Front shell of a toy robot's right forearm, which houses a five-barrel dart launcher and should look like an armoured cuff with a sight on top. Needed: 60,000 a year.

Datum: the forearm's middle on the seam with the rear shell; x across, y toward the elbow, z forward.
- Muzzle ring: 44 mm body passing the lower end at y = -52; its 46 mm flange lies inside, y = -50 to -48.6.
- Launcher tab: 8 mm wide, y = -1.5 to 0.1, its tip at z = 27.5.
- Launcher motor: rear boss ends at y = 26.6, on z = 15.
- Upper arm: a 26 mm tube enters the elbow end. Its 7 mm cross pin passes (-14.4, 31.6, 1.0) and (16.3, 35.1, -5.3).
- Sight lens: 10.4 × 18 mm, y = -37 to -19.
- A 3 mm cord enters at x = -37, y = 0.
- Rear-shell screws at (±23, 14) and (±24.5, -29.5).
- A child may push 20 N sideways at the barrels, y = -76.

The launcher is built as a unit, laid into the rear shell, and shut in by this one. So this half is an open ABS moulding, 1.8 mm thick, whose ribs do the holding.

A rib behind the end wall leaves a 1.9 mm groove for the muzzle ring's 1.4 mm flange. The ring needs no screw. A socket takes the launcher's tab and stops the unit sliding or turning, and a short rib 0.15 mm behind the motor's boss keeps the motor in its holder.

Two jaws, 1.2 mm thick at the pin, close over the upper arm's cross pin. The pin lies askew, so each jaw parts at the pin's own height and not at the seam. A 20 N push, 109 mm from the pin, makes 2.2 N m. Over jaws 31 mm apart that is 71 N each, or 71 / (7 × 1.2) = 8.5 MPa on the pin, far below the 40 MPa or so at which ABS yields.

Four bosses with spigots take the screws, so no head shows in front. The sight is moulded on, with an opening for its lens, and the cord's hole is halved at the seam.

Three places, left plain, would be too thick for a 1.8 mm moulding and leave sink marks on the front. The ends of the sight's knob would be solid, over 5 mm through, so they are hollowed from inside, to a 1.8 mm wall. Beyond its slot, the socket for the launcher's tab would be a solid block, over 4 mm thick, that runs some 10 mm on to the face of the sight. It is hollowed through the slot, to walls that grow from 1.2 mm to 1.5 mm at the sight's face, with a 1.2 mm web left across the middle to stop the tab's tip. Jaws 3 mm thick would press the pin with only 3.4 MPa, but would be 3.4 mm thick where they meet the skin. At 1.2 mm, like the other ribs, they grow to some 1.6 mm there. That is still more than the usual two thirds of the skin, so a faint line may show over the jaws, the socket and the other ribs.

The screw bosses at (±23, 14) are still too thick. Their holes end at z = 16, and the solid beyond, some 4 mm thick, would leave sink marks too. Before the mould is made, these two holes must go 1.5 mm deeper, about as near to the skin as the other two. That leaves some 3 mm, so a slight mark may still show there.

The model, in CadQuery:

```python
"""Right forearm front."""

import math
import cadquery as cq

WALL = 1.8
LIP = ((0.88, -0.3), (1.74, -0.3), (1.72, 1.2), (0.97, 1.2))
LEAD_IN = 0.3  # chamfer of sockets, bores and pegs
DRAFT, SEAM_DRAFT, RIB_DRAFT = 1, 3, 0.6
RIB = 1.2
FAR = 60  # deeper than any half shell
SHOULDER, SHOULDER_DIP = (94, 268), 20
ARM_BEND_R = 16
ARM_BEND = 70
ARM_RAKE = 36
ARM_BEND_AT = 6
FOREARM_AT, FOREARM_SPLAY = (115, 17, 200), 3
# y, half width, depth above and below the parting, fullness
FOREARM = ((-34, 26, 26, 26, 2), (-30, 29.5, 28.5, 28.5, 2.1), (-5, 31.5, 30.5, 30.5, 2.2), (20, 30, 29.5, 29, 2.2), (33, 26.5, 27, 24.5, 2.2))
ELBOW_CAP = ((26, 24.5, 25.5, 23, 2.1), (36, 24, 25.5, 21.5, 2.1), (41, 20.5, 24.5, 18, 2.1), (45, 17.5, 23.5, 14, 2.1))
BOSS_FACE, BOSS_D = 37, 21
SNOUT_END, SNOUT_R = -52, 25
CUFF_NOTCH = ((0, -40), (19, -40), (13, -29.5), (0, -29.5))  # the launcher's cuff steps back beside the sight
SIGHT_PLAN = ((0, -47), (4.5, -47), (8, -24), (8.5, 13), (7.5, 13), (7, 27), (0, 27))
SIGHT_SIDE = ((29, 5), (27, 28), (25, 31), (14, 33), (13, 36), (-13, 42), (-17, 42), (-39, 31), (-48, 23), (-48, 5))
SIGHT_KNOB = (-1, 33, 5, 13)  # along, height (2.5 above the knob's axis), radius, half span
LENS = ((0, -37), (3.4, -37), (5.2, -29), (5.2, -19), (0, -19))
MUZZLE_R = 22
SCREW_BORE = 2.05
BOSS, SPIGOT = 5.6, 4.4
FOREARM_SCREWS = ((-23, 14), (23, 14), (-24.5, -29.5), (24.5, -29.5))
CORD_D = 3
MOTOR_LONG = 25
CROSS_PIN_D = 7
CROSS_PIN_HALF = 18
CROSS_PIN_RUN = 23.5
JAW_T = RIB  # at the pin; a thicker jaw would leave a sink mark in front
ELBOW_HOLE = (1.2, 13.4, 21.4)  # middle, half width, front
MOUNT_AT = -1.5
MOUNT_T = 1.6
MOUNT_TAB = (4, 24.4, 27.5)  # half width, socket mouth, tip


def tan(degrees):
    return math.tan(math.radians(degrees))


def polar(radius, degrees, centre=(0, 0)):
    return centre[0] + radius * math.cos(math.radians(degrees)), centre[1] + radius * math.sin(math.radians(degrees))


def both(half):
    """A whole outline from its right half."""
    return (*half, *((-x, y) for x, y in half[::-1] if x))


def box(x0, x1, y0, y1):
    return (x0, y0), (x1, y0), (x1, y1), (x0, y1)


def grown(points, by):
    """A polygon with every side moved outward."""
    way = math.copysign(1, sum(a[0] * b[1] - a[1] * b[0] for a, b in zip(points, (*points[1:], points[0]))))
    out = []
    for a, b, c in zip((points[-1], *points), points, (*points[1:], points[0])):
        p, q = (cq.Vector(*b) - cq.Vector(*a)).normalized(), (cq.Vector(*c) - cq.Vector(*b)).normalized()
        k = way * by / (1 + p.dot(q))
        out.append((b[0] + k * (p.y + q.y), b[1] - k * (p.x + q.x)))
    return tuple(out)


def joined(first, second):
    """The solid between two outlines whose sides are parallel in pairs."""
    sides = [(a, b, d, c) for a, b, c, d in zip(first, first[1:] + first[:1], second, second[1:] + second[:1])]
    faces = [
        cq.Face.makeFromWires(cq.Wire.makePolygon([cq.Vector(*p) for p in points], close=True))
        for points in (first, second, *sides)
    ]
    return cq.Solid.makeSolid(cq.Shell.makeShell(faces))


def prism(points, z0, z1, draft=0.0):
    """An outline at z0, drawn to z1. It narrows on its way by the draft, and widens if that is negative."""
    far = grown(points, -abs(z1 - z0) * tan(draft))
    return joined([(x, y, z0) for x, y in points], [(x, y, z1) for x, y in far])


def post(at, d, z0, z1, draft=0.0):
    """A round pin or hole, d across at z0, with draft as in prism."""
    start, way, length = cq.Vector(*at, z0), cq.Vector(0, 0, z1 - z0), abs(z1 - z0)
    if draft:
        return cq.Solid.makeCone(d / 2, d / 2 - length * tan(draft), length, start, way)
    return cq.Solid.makeCylinder(d / 2, length, start, way)


def peg(at, d, z0, z1):
    """A post whose tip, at z1, has a lead-in."""
    neck = z1 - math.copysign(1.5 * LEAD_IN, z1 - z0)
    return post(at, d, z0, neck).fuse(post(at, d, neck, z1, 35))


def spool(profile, heading):
    """The front half of a profile of (along, radius) turned about an axis that lies in the parting plane."""
    return (
        cq.Workplane("XY")
        .polyline(profile)
        .close()
        .revolve(180, (0, 0, 0), (1, 0, 0))
        .rotate((0, 0, 0), (0, 0, 1), heading)
    )


def bar(section, start, end):
    """A section of (y, z) drawn along x; its ends lean in by the draft."""
    ends = ([(along + way * z * tan(DRAFT), y, z) for y, z in section] for along, way in ((start, 1), (end, -1)))
    return joined(*ends)


def blend(rows):
    """A function of 0 to 1 that runs smoothly through the rows and never overshoots them."""
    steps = [math.dist(a[:3], b[:3]) for a, b in zip(rows, rows[1:])]
    rates = [[(v - u) / h for u, v in zip(a, b)] for a, b, h in zip(rows, rows[1:], steps)]
    slopes = [rates[0], *([2 * p * q / (p + q) if p * q > 0 else 0 for p, q in zip(a, b)] for a, b in zip(rates, rates[1:])), rates[-1]]
    marks = [sum(steps[:k]) for k in range(len(rows))]

    def row(share):
        s = share * marks[-1]
        k = sum(mark <= s for mark in marks[1:-1])
        t, h = min(max((s - marks[k]) / steps[k], 0), 1), steps[k]
        past = s - marks[k] - t * h
        return [(1 + 2 * t) * (1 - t) ** 2 * a + t * t * (3 - 2 * t) * b + t * (1 - t) * h * ((1 - t) * p - t * q) + past * (p if past < 0 else q)
                for a, b, p, q in zip(rows[k], rows[k + 1], slopes[k], slopes[k + 1])]
    return row


def lobe(table, side, inset=0):
    """Half of a sculpted body, lofted through a table of (y, half width, depth above, depth below, n): each row an arch from one edge of the parting to the other.
    n is 2 for an ellipse and 4 for a full section. With inset, the same body that much further in: the room inside a wall."""
    row = blend([(y, half, above if side > 0 else below, n) for y, half, above, below, n in table])

    def point(share, angle):
        y, half, depth, n = row(share)
        c, s = math.cos(angle), math.sin(angle)
        r = (abs(c) ** n + abs(s) ** n) ** (-1 / n)
        return cq.Vector(-c * r * (half - tan(SEAM_DRAFT) * s * r * depth), y, side * depth * s * r)

    def normal(share, angle):
        return (point(share + 0.02, angle) - point(share - 0.02, angle)).cross(point(share, angle + 0.03) - point(share, angle - 0.03)).normalized()

    inward = -inset * math.copysign(1, side * normal(0.5, math.pi / 2).z)

    def skin(share, angle):
        p = point(share, angle) + normal(share, angle) * inward if inset else point(share, angle)
        return cq.Vector(p.x, p.y, -side * 0.5 * (inset > 0)) if angle in (0, math.pi) else p

    def end(share, way, angle):
        """Where a line of the skin meets the drafted flat that closes this end."""
        corner, into = point(share, 0), cq.Vector(0, way, -side * tan(DRAFT))
        for _ in range(5):
            here, on = ((skin(s, angle) - corner).dot(into) - inset for s in (share, share + way * 0.001))
            share -= way * 0.001 * here / (on - here)
        return share

    net = []
    for angle in (math.pi * (k / 16) for k in range(17)):
        first, last = end(0, 1, angle), end(1, -1, angle)
        net.append([skin(first + (last - first) * k / 20, angle) for k in range(21)])
    face = cq.Face.makeSplineApprox(net, tol=0.03, minDeg=3, maxDeg=3)
    *sides, start, finish = sorted(face.Edges(), key=lambda e: abs(e.positionAt(0.5).z))
    chords = [cq.Edge.makeLine(e.startPoint(), e.endPoint()) for e in (start, finish)]
    flats = [cq.Face.makeFromWires(cq.Wire.assembleEdges(edges)) for edges in ([start, chords[0]], [finish, chords[1]], [*sides, *chords])]
    return cq.Solid.makeSolid(cq.Shell.makeShell([face, *flats]))


def reach(solid, at):
    """How far from the parting the body ends over this point."""
    line = cq.Edge.makeLine(cq.Vector(*at, 1), cq.Vector(*at, FAR))
    return max(v.Z for v in line.intersect(solid).Vertices())


def forearm_body(inset=0):
    face, r = BOSS_FACE - inset, BOSS_D / 2 - inset
    boss = ((20, 0), (20, r + 1), (face - 2.5, r), (face, r - 2), (face + 0.3, 0))
    body = (
        cq.Workplane(obj=lobe(FOREARM, 1, inset))
        .cut(prism(grown(both(CUFF_NOTCH), inset), 10, FAR, -DRAFT))
        .union(lobe(ELBOW_CAP, 1, inset))
        .union(spool(boss, 0))
        .union(spool(boss, 180))
    )
    if not inset:  # lugs round the elbow: one at each side, which ends at the seam, and one in the middle
        for k in (1, -1):
            body = body.union(prism(box(k * 15, k * 25.3, 31, 38.5), 0, 2.5, 3))
        body = body.union(prism(box(-2.5, 2.5, 31, 38.5), 15, 27.5, 3))
    snout = ((25, 0), (25, SNOUT_R + 0.6 - inset), (-SNOUT_END - inset, SNOUT_R - inset), (-SNOUT_END - inset + 2, 0))
    sight = cq.Workplane(obj=prism(grown(both(SIGHT_PLAN), 1 - inset), 0, FAR, DRAFT)).intersect(bar(grown(SIGHT_SIDE, -inset), -20, 20))
    along, high, r, span = SIGHT_KNOB
    knob = ((along + r + 0.5, 24), *(polar(r, angle, (along, high - 2.5)) for angle in range(0, 181, 30)), (along - r - 0.5, 24))
    return (
        body.union(spool(snout, -90))
        .union(sight)
        .union(bar(grown(knob, -inset), inset - span, span - inset))  # hollow to its ends
    )


def seam():
    """The lips, along each stretch of the back half's rim that none of the gaps crosses."""
    rim = cq.Workplane(obj=lobe(FOREARM, -1)).faces(">Z").edges().vals()
    gaps = [prism(box(-FAR, FAR, y0, y1), -1, 1) for y0, y1 in ((-12, 12), (32, FAR), (-FAR, -27))]
    spare = 2.4
    strips = []
    for edge in cq.Compound.makeCompound(rim).cut(*gaps).Edges():
        length = edge.Length()
        count = int(length / 2) + 2
        shares = [(spare + (length - 2 * spare) * k / count) / length for k in range(count + 1)]
        inward = -math.copysign(1, edge.positionAt(0.5).x * edge.tangentAt(0.5).y)
        lines = []
        for inset, high in LIP:
            points = []
            for s in shares:
                p = edge.positionAt(s)
                points.append(cq.Vector(p.x, p.y, -high) + edge.tangentAt(s).cross(cq.Vector(0, 0, inward * inset)))
            lines.append(cq.Edge.makeSpline(points, parameters=shares))
        a, b, c, d = lines
        wires = [
            cq.Wire.assembleEdges([p, cq.Edge.makeLine(p.endPoint(), q.endPoint()), q, cq.Edge.makeLine(q.startPoint(), p.startPoint())])
            for p, q in ((a, b), (d, c))
        ]
        strips.append(cq.Solid.makeLoft(wires, True))
    return strips


def rib(points, start=-0.8):
    """A rib from `start` out to the wall."""
    return prism(points, start, FAR, -RIB_DRAFT)


def arm_run(along):
    """A point on the straight end of the upper arm."""
    return polar(along, -ARM_BEND, polar(ARM_BEND_R, 90 - ARM_BEND, (ARM_BEND_AT, -ARM_BEND_R)))


# the upper arm, seen from the forearm; worked out on the left arm
forearm_frame = cq.Location((FOREARM_AT[0], FOREARM_AT[2], -FOREARM_AT[1]), (0, 0, 1), FOREARM_SPLAY)
axis_frame = cq.Location((SHOULDER[0], SHOULDER[1], 0), (0, 0, 1), -SHOULDER_DIP)
place = forearm_frame.inverse * axis_frame * cq.Location((0, 0, 0), (1, 0, 0), ARM_RAKE)


def cross_pin(along):
    """A point on the axis of the pin that stands out of the upper arm on both sides; the forearm's jaws close on it."""
    x, y = polar(along, 90 - ARM_BEND, arm_run(CROSS_PIN_RUN))
    x, y, z = (place * cq.Location((x, y, 0))).toTuple()[0]
    return cq.Vector(-x, y, z)


pin_start, pin_end = cross_pin(-CROSS_PIN_HALF - 1), cross_pin(CROSS_PIN_HALF + 1)
key = cq.Solid.makeCylinder(CROSS_PIN_D / 2, 2 * CROSS_PIN_HALF + 2, pin_start, pin_end - pin_start)
grips = [cross_pin(k * (CROSS_PIN_HALF - 2.2)) for k in (1, -1)]
jaws = [(box(p.x - JAW_T / 2, p.x + JAW_T / 2, p.y - 8, p.y + 12), p.z + 0.4) for p in grips]
ribs = [rib(points, start if start > 0 else -0.8) for points, start in jaws]

half, mouth, tip = MOUNT_TAB
slot = box(-half - 0.05, half + 0.05, MOUNT_AT - 0.05, MOUNT_AT + MOUNT_T + 0.05)
hollows = [prism(box(k * RIB / 2, k * half, MOUNT_AT, MOUNT_AT + MOUNT_T), tip, FAR, RIB_DRAFT) for k in (1, -1)]  # beyond the slot; the web between them stops the tab's tip
muzzle = cq.Solid.makeCylinder(MUZZLE_R - 0.75, 15, cq.Vector(0, -40, 0), cq.Vector(0, -1, 0))
ribs += [
    rib(grown(slot, RIB), mouth).cut(*hollows),
    rib(box(-30, 30, SNOUT_END + 3.7, SNOUT_END + 4.9)).cut(muzzle),
    rib(box(-3, 3, MOUNT_AT + MOUNT_T + MOTOR_LONG + 1.65, MOUNT_AT + MOUNT_T + MOTOR_LONG + 3), 12),  # keeps the motor down
]

# a half shell with its ribs and screw bosses; each boss is located in its tube by a spigot
skin = forearm_body()
bosses = [post(at, BOSS, -0.8, FAR, -RIB_DRAFT) for at in FOREARM_SCREWS]
spigots = [peg(at, SPIGOT, 0.5, -1) for at in FOREARM_SCREWS]
screw_holes = [post(at, SCREW_BORE + 0.1, -2, min(reach(skin.val(), at) - WALL - 0.6, 16), RIB_DRAFT) for at in FOREARM_SCREWS]
room = forearm_body(WALL).cut(cq.Workplane().add([*ribs, *bosses]))
shell = (
    skin.cut(room)
    .union(cq.Workplane().add(seam()))
    .union(cq.Workplane().add(spigots))
    .cut(cq.Workplane().add(screw_holes))
)

for points, start in jaws:
    if start < 0:
        shell = shell.union(prism(box(points[0][0], points[1][0], points[0][1], points[0][1] + 13.1), 0.5, start))

middle, half, deep = ELBOW_HOLE
arch = [
    (1.03 * half * math.cos(a), deep - 15.5 * (1 - math.sin(a)) + 0.2 if 0 < a < math.pi else 0)
    for a in (math.pi * (k / 12) for k in range(13))
]
# the arch lies across the arm, and the hole runs up along it
elbow_hole = bar([(y, z) for y, z in arch], 39.5, 47).moved(cq.Location((middle, 0, 0), (0, 0, 1), 90))

result = (
    shell.cut(key)
    .cut(prism(slot, tip + 0.2, mouth - 1, -RIB_DRAFT))
    .cut(elbow_hole)
    .cut(spool(box(BOSS_FACE - 4, BOSS_FACE + 2, 0, (CORD_D + 0.3) / 2), 180))
    .cut(spool(box(-SNOUT_END - 2.6, 3 - SNOUT_END, 0, MUZZLE_R + 0.05), -90))
    .cut(prism(both(LENS), 27, 43, DRAFT))
)
```
